- Carries hot gas from a lantern's globe to the open air, and holds the globe down.
- Heights are above the globe's top rim, which is 60.3 mm across with a 2.2 mm wall.
- It slides upright in two fixed guides: a 56 mm bore from 26 to 46 mm, and a 48 mm hole from 61.7 to 64.7 mm. It is fitted from below and rises 22 mm with the globe.
- A coil spring, 50.6 mm inside and 53.6 mm outside, pushes it down with 6.6 N at rest and 10 N raised. The spring's upper end is fixed at 64.3 mm and it needs 32.9 mm at rest.
- A rain cap fastens on top through four slots, 9.4 x 2.4 mm, 23.9 mm from the axis, at 85 mm height.
- With the globe out, it must not drop more than about 4 mm.
- A 20 N upward pull comes through the cap.
- The part itself reaches roughly 170 °C; rain. 200,000 needed yearly.

Two guides of different bore suggest a stepped tube: 47.4 mm above and 55.4 mm below, each with 0.3 mm of play a side. The step between them, 31.4 mm above the rim, is the spring's seat.

At the bottom the wall turns out to a flat seat for the globe's rim. A sloping seat would push the chimney sideways and jam it in its guides. Below the seat a bell reaches down 9.5 mm round the glass and keeps it in place.

It is 0.38 mm DC01 steel, drawn in four stages, with all diameters growing downward, then trimmed, pierced and tinned. The top is left straight so that it passes up through the 48 mm hole. Then it is spread to 50 mm, and that shoulder stops the chimney on the hood when the globe is out.

Four windows, 25.6 mm wide and about 13 mm high, let the gas out. The posts between them end in tabs that bend over the cap. Eight 3 mm holes pierce the flue lower down.

The part in CadQuery (millimetres):

```python
"""Chimney. After fitting, its top is spread, so that it stops on the hood, and its tabs are bent over the cap.

Heights are from the bell's lower edge, which lies 9.5 below the globe's top rim; only CHIMNEY_Z and CAP_Z are heights in the whole lantern."""

from math import radians, sin, tan
import cadquery as cq

T = 0.38
FLUE_R = 23.7
CHIMNEY_R = 27.7
CHIMNEY_Z, BELL_R, BELL_Z, BELL_LIP_R, SPRING_SEAT = 151.3, 34.5, 5, 37, 40.9
BELL_SEAT_R, BELL_SEAT = 30.5, 9.88  # a flat seat for the globe's rim, so that the chimney is lifted without wedging
CHIMNEY = [(FLUE_R, SPRING_SEAT, 0.8), (CHIMNEY_R, SPRING_SEAT, 0.8), (CHIMNEY_R, BELL_SEAT, 0.8), (BELL_SEAT_R, BELL_SEAT, 0.8), (31.3, 7.7, 4), (BELL_R, BELL_Z, 2),
           (BELL_R, 2.2, 0.8), (BELL_LIP_R, 1.4, 1.2), (BELL_LIP_R, 0, 0)]
POSTS, POST_R, POST_STEP, WINDOW_Z, WINDOW_W, WINDOW_BEND, TAB_GAP, TAB_H, TAB_L = 4, 25, 76.2, 81.5, 25.6, 4, 28.6, 2, 3.6
BLEED_HOLES, BLEED_D, BLEED_Z = 8, 3, 62
CAP_Z = 238.3
CAP_H = 12
CAP_FLAT = 11
CAP_SLOPE = tan(radians(17))
TAB_Z = CAP_Z + CAP_H - (POST_R - CAP_FLAT) * CAP_SLOPE - CHIMNEY_Z  # the cap's upper face at the posts
POST_TOP = TAB_Z - T - 0.02
CHIMNEY_TOP = [(POST_R - TAB_L, TAB_Z + T + TAB_L * CAP_SLOPE, 0), (POST_R, TAB_Z + TAB_H, 1.2), (POST_R, POST_STEP + 1.8, 1), (FLUE_R, POST_STEP, 1)]


def area(rows):
    """Straights and arcs through the rows, closed; the first row is a sharp corner."""
    drawn = cq.Workplane("XZ").moveTo(*rows[0][:2])
    for before, (x, y, bend), after in zip(rows, rows[1:], rows[2:] + rows[:1]):
        if not bend:
            drawn = drawn.lineTo(x, y)
            continue
        corner = cq.Vector(x, y)
        a = (cq.Vector(*before[:2]) - corner).normalized()
        b = (cq.Vector(*after[:2]) - corner).normalized()
        half = a.getAngle(b) / 2
        start = corner + a * (bend / tan(half))
        middle = corner + (a + b).normalized() * (bend / sin(half) - bend)
        end = corner + b * (bend / tan(half))
        drawn = drawn.lineTo(start.x, start.y).threePointArc((middle.x, middle.y), (end.x, end.y))
    return drawn.close()


def beside(rows, step):
    """The rows moved by step to their left."""
    ways = [(cq.Vector(*b[:2]) - cq.Vector(*a[:2])).normalized() for a, b in zip(rows, rows[1:])]
    moved = []
    for (x, y, bend), a, b in zip(rows, ways[:1] + ways, ways + ways[-1:]):
        mitre = (a + b) * (step / (1 + a.dot(b)))
        moved.append((x - mitre.y, y + mitre.x, bend and max(bend - step if a.cross(b).z > 0 else bend + step, 0)))
    return moved


def shell(rows, thickness=-T):
    """A round piece of sheet along the rows: to their right, or to their left if the thickness is positive."""
    return area(rows + beside(rows, thickness)[::-1]).revolve(360, (0, 0, 0), (0, 1, 0))


def ring_of(count):
    return [k * 360 / count for k in range(count)]


def chimney_window():
    """An exhaust window; it widens at the top, and leaves a pointed tab on each post."""
    side = [(WINDOW_W / 2, WINDOW_Z), (WINDOW_W / 2, POST_TOP), (TAB_GAP / 2, POST_TOP), (TAB_GAP / 2, TAB_Z + TAB_H), (TAB_GAP / 2 + 2.5, TAB_Z + TAB_H + TAB_L)]
    return (
        cq.Workplane("YZ")
        .polyline(side + [(-across, z) for across, z in side[::-1]])
        .close()
        .extrude(BELL_R)
        .edges("|X")
        .edges("<Z")
        .fillet(WINDOW_BEND)
    )


chimney = shell(CHIMNEY_TOP + CHIMNEY)

window = chimney_window()
for turn in ring_of(POSTS):
    chimney = chimney.cut(window.rotate((0, 0, 0), (0, 0, 1), turn))

bleed = cq.Workplane("YZ").center(0, BLEED_Z).circle(BLEED_D / 2).extrude(BELL_R)
for turn in ring_of(BLEED_HOLES):
    chimney = chimney.cut(bleed.rotate((0, 0, 0), (0, 0, 1), turn))

result = chimney
```
